- Stops the tower frame of a hospital robot from leaning fore and aft; one on each side.
- Datum: foot of the posts, on the base's top plate.
- Posts: 30 x 30 mm aluminium profile with 8 mm T-slots for M5 nuts, 833 mm tall. Front and rear post stand 215 mm apart, centre to centre, with outer faces in one plane.
- On the rear post's outer face, shell brackets take the heights from 81 to 137 mm and from 632 mm up.
- Load: staff push a dead robot at its head, level with the tops of the posts, with up to 250 N, forward or back, shared by both sides.
- Inside a closed, dry tower.
- 300 a year.

A single diagonal must work in push as well as pull, so buckling decides its thickness. It runs from 613 mm up the front post to 163 mm up the rear one, between the shell brackets. That makes it 499 mm between holes, with 215 mm of it level and 450 mm upright. With the posts taken as hinged at their feet, half of 250 N at their tops puts 125 × 833/450 × 499/215 = 537 N along it.

A strip 30 x 5 mm of aluminium buckles at about 870 N, 1.6 times the load. At 3 mm it would buckle near 190 N.

It is a flat laser-cut strip with round ends, as wide as the posts, and one 5.5 mm hole at each end for an M5 screw into a slot nut. The nuts slide, so the posts can be set upright before the screws are tightened. The strip has no hand and fits either side. In the dry tower it stays bare.

CAD program (build123d, mm):

```python
"""Tower brace, drawn lying flat, with the origin midway between its holes."""

from build123d import *

BACK_Y = -125
WALL = 3
SIDES = (1, -1)
POST = 30
BACK_RAIL = (20, 12)
POST_YS = (-370, BACK_Y - WALL - BACK_RAIL[1] - POST / 2)
BRACKET_T = 5
BRACE_W, BRACE_ZS = 30, (820, 370)  # heights on the front and the rear post, from the floor, which is 207 below the posts' feet
BRACE_RUN = Vector(0, POST_YS[1] - POST_YS[0], BRACE_ZS[1] - BRACE_ZS[0])
HIGH = (Align.CENTER, Align.CENTER, Align.MAX)


def bore(places, d, depth=None):
    """Holes in the piece that is being built: down from each place, or through a wall there."""
    with Locations(*places):
        Cylinder(d / 2, depth or 24, align=HIGH if depth else Align.CENTER, mode=Mode.SUBTRACT)


CLEAR = {3: 3.4, 4: 4.5, 5: 5.5, 6: 6.6, 8: 9}  # ISO 273 medium

with BuildPart() as brace:
    with BuildSketch():
        SlotCenterToCenter(BRACE_RUN.length, BRACE_W)
    extrude(amount=BRACKET_T)
    bore([Pos(s * BRACE_RUN.length / 2, 0) for s in SIDES], CLEAR[5])

result = brace.part
```
